In a disc launcher, discs slide on a curved upper track round a spinning wheel. This part lifts the exit end of that track 18 mm off the deck; separate packing holds up the far end.

Datum: the deck's front edge is y = 0, and the wheel's axis stands at x/y 10/110 mm.
- The upper track covers radii of 120 to 215 mm from the axis. It starts at y = 14, runs straight to y = 110, then curves toward the back.
- Two 4 mm wood screws come down through it into the deck, at −148/55 and −126.8/189.
- The wheel's motor plate, on the deck, reaches 90 mm from the axis. The tyre, 100 mm in radius, stays at least 27 mm above the deck.

The load is under 10 N of discs, plus vibration. One a year, dry and indoors.

The part is a flat packer of a set height, so 18 mm plywood gives that height straight from the sheet, and the router cuts the curve.

It follows the upper track as a strip 100 mm wide, from radius 95 to 195 mm. The inner edge clears the motor plate by at least 5 mm and passes below the tyre's edge. It overlaps the upper track by 75 mm, which keeps that track from rocking.

It starts at y = 10, slightly ahead of the track above, runs straight, and then bends through 40°. The second screw stands 30° into the bend, so the strip ends 10° beyond it and leaves 25 mm of wood there. Going further would only add weight, since packing carries the rest.

Both holes are plain 4.2 mm clearance, because the screws grip in the deck.

The part in FreeCAD (millimetres):

```python
"""Lower inner track."""

import math
import FreeCAD as App
import Part
from FreeCAD import Vector

WOOD_HOLE = 4.2
DECK_T = 18
FLY_X = 10
FLY_Y = 110
TRACK = (95, 195, 10)  # radii, near edge
TRACK_SCREW_R = 158  # the radius of the screws
LOWER_TRACK_END = 140
TRACK_SCREW_ANGLE = 150


def polar(radius, angle, centre=(0, 0)):
    return Vector(centre[0] + radius * math.cos(math.radians(angle)), centre[1] + radius * math.sin(math.radians(angle)), 0)


FLY = (FLY_X, FLY_Y)
TRACK_SCREWS = [Vector(FLY_X - TRACK_SCREW_R, 55, 0), polar(TRACK_SCREW_R, TRACK_SCREW_ANGLE, FLY)]


def holes(d, depth, mouths):
    """Holes down from the points of a face that looks up."""
    return [Part.makeCylinder(d / 2, depth, mouth, Vector(0, 0, -1)) for mouth in mouths]


def track_strip():
    """A part of a ring round the wheel, with a straight run at its near end."""
    inner, outer, near = TRACK
    middle = (180 + LOWER_TRACK_END) / 2
    inside = [Vector(FLY_X - inner, near, 0), Vector(FLY_X - inner, FLY_Y, 0), polar(inner, LOWER_TRACK_END, FLY)]
    outside = [polar(outer, LOWER_TRACK_END, FLY), Vector(FLY_X - outer, FLY_Y, 0), Vector(FLY_X - outer, near, 0)]
    edges = [
        Part.LineSegment(inside[0], inside[1]).toShape(),
        Part.Arc(inside[1], polar(inner, middle, FLY), inside[2]).toShape(),
        Part.LineSegment(inside[2], outside[0]).toShape(),
        Part.Arc(outside[0], polar(outer, middle, FLY), outside[1]).toShape(),
        Part.LineSegment(outside[1], outside[2]).toShape(),
        Part.LineSegment(outside[2], inside[0]).toShape(),
    ]
    return Part.Face(Part.Wire(edges)).extrude(Vector(0, 0, -DECK_T))


piece = track_strip()
for hole in holes(WOOD_HOLE, DECK_T, TRACK_SCREWS):
    piece = piece.cut(hole)

result = piece
Part.show(result)
```
